A flipping robot's arm hinges between two sloping struts at the tail. This is the left one; one is needed a year.

Positions are in mm from the floor under the wheel axle: x forward, y left, z up.
- Foot: on a level steel plate, top at z 80, with the strut's centre at x -654, y 38.
- Head: against the square rear end of a 25 mm tube at x -198. The strut's centre meets it at y 214.5, z 365.5.
- Hinge: a round boss 15.8 in diameter and 40 long is welded through the strut. Its axis runs along y at x -368, z 259.
- Load: up to 1.6 kN at the boss, forward and up, at 48 to 80 degrees from the floor.
- All joints are welded, and the cage is painted.

Foot, hinge and head lie on one straight line, so a single length of tube does the job. It is 25 mm square S235 with a 2 mm wall, 566 mm along its centre line.

The strut slopes upward and outward at once, so both ends are compound saw cuts. The foot is cut level to sit on the plate, and the head is cut upright to close on the end of the top tube.

The 16 mm bore is 355 mm up from the foot and follows the hinge's axis. That puts it 18 degrees off square to the tube's sides. It is 0.2 mm wider than the boss, for lining up before welding.

The worst load is the steep one, with about 1,150 N square to the strut's upper face and 330 N sideways. With the ends counted as hinges and the boss ignored, the bored section reaches about 215 MPa, against a yield of 235. The welded boss and ends reduce that.

The model, in build123d:

```python
"""Left tail strut, in its own axes: x runs up the tube from the centre of its foot, and z points out of its upper face."""

from build123d import *

X, Y, Z = Vector(1, 0, 0), Vector(0, 1, 0), Vector(0, 0, 1)
SIDES = (-1, 1)  # right, left
ON_BASE = (Align.CENTER, Align.CENTER, Align.MIN)
TUBE, TUBE_R = 25, 3
TUBE_WALL = 2
HALF = TUBE / 2
GROUND_GAP = 50
BASE_TOP = GROUND_GAP + TUBE
CAGE_HEIGHT = 380
TOP_Z = CAGE_HEIGHT - HALF
TOP_Y = 214.5
TOP_REAR_X = -198
TAIL_STRUT_DROP, TAIL_FOOT_X, TAIL_FOOT_Y = 2, -654, 38
TAPPED_PLATE = 5  # one diameter of thread for M5
TAIL_TOP = BASE_TOP + TAPPED_PLATE
HINGE_X = -368  # on the tail struts' centre lines
STRUT_BOSS_HOLE = 16


def at(origin, x_dir=X, z_dir=Z):
    return Location(Plane(Vector(origin), x_dir, z_dir))


def left(v, side=-1):
    return Vector(v.X, side * v.Y, v.Z)


class Member:
    """A length of square tube from a to b, between two saw cuts with the normals start and end."""

    def __init__(self, a, b, start=None, end=None, up=Z):
        self.a, self.b = Vector(a), Vector(b)
        self.along = (self.b - self.a).normalized()
        self.up = (up - self.along * up.dot(self.along)).normalized()
        self.across = self.up.cross(self.along)
        self.length = (self.b - self.a).length
        self.place = at(self.a, self.along, self.up)
        self.cuts = [self.local(n or self.along) for n in (start, end)]

    def local(self, normal):
        n = Vector(normal.dot(self.along), normal.dot(self.across), normal.dot(self.up))
        return n if n.X > 0 else -n

    def both(self):
        """Right and left copy of a level tube: the right one is turned over."""
        return [at(left(self.a), left(self.along), -left(self.up)), self.place]

    def both_ends(self):
        """Right and left copy of a tube with parallel cuts: the right one is turned end for end."""
        return [at(left(self.b), -left(self.along), -left(self.up)), self.place]


TAIL_FOOT, TAIL_HEAD = Vector(TAIL_FOOT_X, TAIL_FOOT_Y, TAIL_TOP), Vector(TOP_REAR_X, TOP_Y, TOP_Z - TAIL_STRUT_DROP)
BACK_UP = left(TAIL_HEAD - TAIL_FOOT, 0).normalized()  # up the robot's sloping back
BACK_OUT = BACK_UP.cross(Y)
TAIL_STRUTS = {s: Member(left(TAIL_FOOT, s), left(TAIL_HEAD, s), Z, X, BACK_OUT) for s in SIDES}
STRUT_HINGE = (HINGE_X - TAIL_FOOT_X) / TAIL_STRUTS[1].along.X  # along a tail strut


def rod(start, way, d, length, mode=Mode.ADD):
    with Locations(Plane(Vector(start), z_dir=way)):
        Cylinder(d / 2, length, align=ON_BASE, mode=mode)


def bore(start, way, d, length):
    rod(start, way, d, length, Mode.SUBTRACT)


def sawn_tube(member, size=TUBE, wall=TUBE_WALL, radius=TUBE_R, holes=()):
    """Square tube along x between its two saw cuts; holes are (start, way, diameter, depth)."""
    with BuildPart() as tube:
        with BuildSketch(Plane.YZ.offset(-2 * size)):
            RectangleRounded(size, size, radius)
            RectangleRounded(size - 2 * wall, size - 2 * wall, radius - wall, mode=Mode.SUBTRACT)
        extrude(amount=member.length + 4 * size)
        split(bisect_by=Plane((0, 0, 0), z_dir=member.cuts[0]), keep=Keep.TOP)
        split(bisect_by=Plane((member.length, 0, 0), z_dir=member.cuts[1]), keep=Keep.BOTTOM)
        for hole in holes:
            bore(*hole)
    return tube.part


def hinge_way(member):
    """The hinge's direction in a tail strut's own axes."""
    return Vector(member.along.Y, member.across.Y, 0)


member = TAIL_STRUTS[1]

result = sawn_tube(member, holes=[(X * STRUT_HINGE - hinge_way(member) * TUBE, hinge_way(member), STRUT_BOSS_HOLE, 2 * TUBE)])
```
